A small needle valve doses precursor vapour into a microscope. The precursor lies in a 7 mm wide room directly above the hub of the outlet needle, and the injector leans 45°. Needed is the valve's fixed seat, which must also keep the charge from running into the needle.

Measured from the hub's inner face, up the axis:

- The hub has a socket 2.96 mm wide and 5 mm deep. A 0.5 mm passage leaves its floor.
- The closing stem is stainless steel, 3 mm thick, with a 90° point. When shut, the point's blunt end, 0.4 mm wide, stands at 21.7 mm.
- A spring shuts the stem with 15 N; it opens by 2 mm.
- At least 0.5 cm³ of precursor must stay outside the outlet.
- The seat works at 45 °C in vacuum and in contact with the precursor, an organic metal compound.

Make 120 a year.

The outlet is at the bottom of the charge, so the seat is a standpipe: the precursor lies round it, and only vapour reaches the mouth. It is a plain piece of PEEK capillary tube, 3 mm outside, 1 mm inside and 27 mm long, cut square. PEEK resists such compounds and is soft enough to close round the steel point.

Five millimetres are pressed into the hub, with 0.04 mm of interference. The other 22 mm put the mouth where the stem's point is 1 mm wide, so the point closes on the bore's edge. About 0.7 cm³ of charge fits below that level.

The 1 mm bore has four times the area of the needle's 0.5 mm passage, so the needle remains the narrowest place.

The tube must not buckle under the closing spring. With a modulus of 3600 MPa, the free length stands π² × 3600 × 3.9/(4 × 22²) = 72 N, against 15 N.

CAD program (build123d, mm):

```python
"""Gas seat. z = 0 is its lower end, on the floor of the hub's socket, 5 below the hub's inner face; its mouth is up."""

from functools import cache
from build123d import *

ADD = Mode.ADD
CUT = Mode.SUBTRACT
FLOOR = Location()
GAS_SEAT_Z = (151, 178)  # its ends along the injector's axis, where the hub's inner face is at 156; only their difference is used
GAS_SEAT_D = (3, 1)


def disc(d, low, high, mode=ADD, place=FLOOR):
    with Locations(place * Pos(0, 0, (low + high) / 2)):
        Cylinder(d / 2, high - low, mode=mode)


@cache
def make_ring(outside, bore, length):
    """A tube, or a solid rod if bore is 0, from z = 0 up."""
    with BuildPart() as ring:
        disc(outside, 0, length)
        if bore:
            disc(bore, 0, length, CUT)
    return ring.part


result = make_ring(*GAS_SEAT_D, GAS_SEAT_Z[1] - GAS_SEAT_Z[0])
```
